Between the two wheels of a track there is an open gap where fingers and branches could get in. This part closes it. One goes on each flank of a pool robot, 40,000 a year.

Measured from the chassis flank, midway between the axles at axle height:
- wheels of 73.5 mm radius turn at 104 mm to either side;
- the belt's inner face runs at least 72.7 mm above and below; its lugs hang 4 mm inward, up to 12.5 mm out from the flank;
- the belt's outer edge lies 38 mm out, and nothing should pass it;
- the flank, about 3 mm thick, has 3.9 mm holes for 3.5 x 32 mm tapping screws at 19.5 and 51.5 mm below the datum, reached from inside the hull; above, it leans in by 0.6°;
- wheel covers stand 40 mm out, so the robot never lies on this part. It takes a hand's push.

Pool water and sun.

Only a push and some scraping load this plate, so a 2.8 mm moulding in black ABS, open at the back, is enough; the carbon black guards it against the sun.

The outline is an hourglass: 143 mm tall, 144 mm wide at its ends and 56 mm at the waist. That leaves 2.5 mm to each wheel and at least 1.2 mm to the belt. The ends reach far in beside each corner, where belt and wheel close on each other: at 124 mm wide they would leave a wedge that lets in a 9 mm rod, so a child's finger could be drawn in. At 144 mm the wedge lets in less than 6 mm. The rim stops 17 mm from the flank, 4.5 mm clear of the belt's lugs. The face rises to 38 mm, level with the belt's edge, and is scooped down toward the wheels.

Three hollow posts reach back to the flank. Screws from inside the hull enter the lower two: they pass freely for 19 mm and then bite in a cored hole, so no screw shows outside. The third post stands 50.5 mm above the datum, just off the flank, and catches a push on the upper half. These three alone would catch no push to either side: 100 N at 50 mm from their line would put 2.5 N m on each screwed post, or about 80 MPa at its foot, where ABS bears about 40, unless the rim first tipped 4.5 mm onto the belt's lugs. So four more hollow posts, without screws, stand 40 mm to either side and 55 mm above and below the datum, and end 0.5 mm off the flank. They meet it when the rim's ends have sunk by about 1 mm; by then the feet of the screwed posts bear only about 3 MPa.

The plate is the same left and right of its middle, so one mould serves both flanks. It parts at the rim.

CAD program (CadQuery, mm):

```python
"""Side plate. The origin is the brief's datum; x runs along the track, y up and z outward from the flank."""

import math
import cadquery as cq

DRAFT = 1.0
RIB_DRAFT = 0.6  # of ribs and core pins
PILOT = {2.2: 1.7, 2.9: 2.3, 3.5: 2.7, 4.2: 3.3}  # cored holes for thread-forming screws
CLEAR = {2.2: 2.5, 2.9: 3.3, 3.5: 3.9, 4.2: 4.6}
BOSS = {2.2: 4.8, 2.9: 6.2, 3.5: 7.5, 4.2: 8.6}
AXLE_Y = 104
WHEEL_R = 73.5
BELT = 4.3  # thickness, without its ribs
TRACK_RIB = 4.5
TRACK_R = WHEEL_R - 0.8
AXLE_Z = TRACK_R + BELT + TRACK_RIB
TRACK_SPAN = (2, 38)
PLATE_HALF = 71.5
PLATE_RIM = 17
PLATE_POSTS = (30, 62, 132)  # heights above the floor, as is AXLE_Z; the lower two are screwed
PLATE_PROPS = [(x, y, foot) for x in (-40, 40) for y, foot in ((-55, 0.5), (55, 0))]  # posts without screws, from the datum; all end 0.5 off the flank, which leans in above


def tan(degrees):
    return math.tan(math.radians(degrees))


def peg(d, start, end, at=(0, 0)):
    """A round boss or core pin, d across at its start, which narrows by the draft toward its end."""
    length = abs(end - start)
    return cq.Solid.makeCone(d / 2, d / 2 - length * tan(RIB_DRAFT), length, cq.Vector(at[0], at[1], start), cq.Vector(0, 0, end - start))


def pilot(size, mouth, end, at=(0, 0)):
    """The cored hole of a thread-forming screw."""
    return peg(PILOT[size] + 0.1, mouth, end, at)


def block(width, height, start, end):
    """A pad, rib or pocket that narrows by the draft toward its end."""
    k = abs(end - start) * tan(DRAFT)
    return (
        cq.Workplane("XY", origin=(0, 0, start))
        .rect(width, height)
        .workplane(offset=end - start)
        .rect(width - 2 * k, height - 2 * k)
        .loft(ruled=True)
    )


def turned(*points):
    """An outline of radii and heights, revolved about z."""
    return cq.Workplane("XZ").polyline(points).close().revolve(360, (0, 0, 0), (0, 1, 0))


def side_plate_body(wall=0):
    crest, flange, half = TRACK_SPAN[1] - wall, TRACK_SPAN[1] - 5.5 - wall, PLATE_HALF - wall
    edge = WHEEL_R + 2.5 + wall
    body = block(144 - 2 * wall, 2 * half, PLATE_RIM - wall, crest)  # its ends keep fingers from the nips of belt and wheel
    scoop = turned((0, 10), (edge - 0.3, 10), (edge, flange), (87 + 0.4 * wall, flange), (88 + 0.4 * wall, flange + 1.8), (94, flange + 4.2), (102, crest), (102, 40), (0, 40))
    for x in (AXLE_Y, -AXLE_Y):
        body = body.cut(scoop.translate((x, 0, 0)))
    return body


plate = side_plate_body().cut(side_plate_body(2.8))
for z in PLATE_POSTS:
    at = 0, z - AXLE_Z
    plate = plate.union(peg(BOSS[3.5] + 0.4, TRACK_SPAN[1] - 2, 0, at))
    plate = plate.cut(peg(CLEAR[3.5] + 0.3, 0, 19, at)).cut(pilot(3.5, 19, TRACK_SPAN[1] - 3.5, at))
for x, y, foot in PLATE_PROPS:  # the face is scooped over them, 5.5 below its crest
    plate = plate.union(peg(BOSS[3.5] + 0.4, TRACK_SPAN[1] - 6.5, foot, (x, y)))
    plate = plate.cut(peg(CLEAR[3.5] + 0.3, foot, TRACK_SPAN[1] - 9, (x, y)))

result = plate
```
